- Piston of a small double-acting air cylinder that lifts wafers: 0.5 MPa, up to 80 mm/s, 800,000 cycles.
- Barrel: 20 mm bore, polished.
- Stroke: 40 mm between two metal faces 55 mm apart. The piston itself must land on them, so that both end positions are exact.
- Front face: the end of a nose, 17 mm outside with a 10.4 mm bore. Air arrives round the outside of this nose and must be able to start the return stroke.
- Rear face: flat, with its own cushion in the middle.
- Piston rod: 10 mm, shouldered to an M5 thread 7.5 long. It floats, so it brings no side load, but it can pull the piston forward with 40 N.
- A foam ring, 15 x 10.5 and 4 thick, is to be carried on the front and stand 1.5 proud. A gap 2 mm wide cuts through it at one side, for air.
- 300 a year.

Stop faces 55 mm apart and a 40 mm stroke make the piston 15 mm long. It is turned from 6061 at 19.7 mm, so a PTFE band touches the barrel and the metal doesn't. Behind the band is one double-acting lip seal, which fits this length where two seals would crowd it.

The front has a pocket 15 mm wide and 2.5 deep for the foam ring. The rim round it lands on the nose: 157 + 40 = 197 N on about 35 mm² is 5.6 MPa. Seated like that, the rim would shut the air out of the middle, so a slot 3 mm wide and 0.7 deep crosses it. The foam ring fills the pocket, so it is glued in with its gap in line with the slot.

The M5 thread is blind. Its drill point stops about 1.5 mm short of the crown, so no air leaks through the thread. Two 2.5 mm holes in the crown take a pin spanner for tightening.

The model, in CadQuery:

```python
"""Piston. Its front face is at z = 0, its crown at z = 15."""

import cadquery as cq

BORE = 20
EDGE = 0.5
PITCH = {2: 0.4, 2.5: 0.45, 3: 0.5, 4: 0.7, 5: 0.8, 6: 1}  # ISO 261 coarse
POINT = 0.3  # height of a drill's point, in diameters
BUMPER_D = 15
BUMPER_SINK = 2.5
PISTON_D = 19.7
PISTON_L = 15
PISTON_THREAD_D = 5
PISTON_THREAD_L = 7.5
PISTON_TAP_L = PISTON_THREAD_L + 1
BLEED_W, BLEED_DEPTH = 3, 0.7  # a slot across the rim lets air in ahead of the piston at its front stop
SPANNER_HOLE_D, SPANNER_HOLE_DEPTH, SPANNER_HOLE_XS = 2.5, 3, (-4.7, 4.7)  # in the piston's crown, for a pin spanner
BAND_GROOVE, PISTON_GROOVE = (18, 2, 4.15), (14, 8.5, 2.5)  # the second for a pneumatic piston seal 20 x 14


def groove(root, z, width, mouth):
    """The room of a groove, from its root diameter to past its mouth."""
    return cq.Workplane("XY", origin=(0, 0, z)).circle(mouth / 2).circle(root / 2).extrude(width)


def drill_depth(d, thread_l):
    """How deep the tap drill's full diameter goes under a blind thread."""
    return thread_l + 1.6 * PITCH[d]


def drilled(d, depth):
    """The room of a drilled hole with its point, going down from z = 0."""
    return (
        cq.Workplane("XZ")
        .polyline([(0, 0), (d / 2, 0), (d / 2, -depth), (0, -depth - POINT * d)])
        .close()
        .revolve(360, (0, 0), (0, 1))
    )


def tapped(d, thread_l):
    """The room of a blind tapped hole, going down from z = 0."""
    thread = cq.Workplane("XY").circle(d / 2).extrude(-thread_l)
    return drilled(d - PITCH[d], drill_depth(d, thread_l)).union(thread)


piston = (
    cq.Workplane("XY")
    .circle(PISTON_D / 2)
    .extrude(PISTON_L)
    .edges("%CIRCLE")
    .chamfer(EDGE)
    .cut(cq.Workplane("XY").circle(BUMPER_D / 2).extrude(BUMPER_SINK))
)
for cut in (PISTON_GROOVE, BAND_GROOVE):
    piston = piston.cut(groove(*cut, BORE))
piston = piston.cut(cq.Workplane("XY").box(BORE, BLEED_W, BLEED_DEPTH, centered=(True, True, False)))
piston = piston.cut(
    tapped(PISTON_THREAD_D, PISTON_TAP_L).rotate((0, 0, 0), (1, 0, 0), 180).translate((0, 0, BUMPER_SINK))
)
for x in SPANNER_HOLE_XS:
    piston = piston.cut(drilled(SPANNER_HOLE_D, SPANNER_HOLE_DEPTH).translate((x, 0, PISTON_L)))

result = piston
```
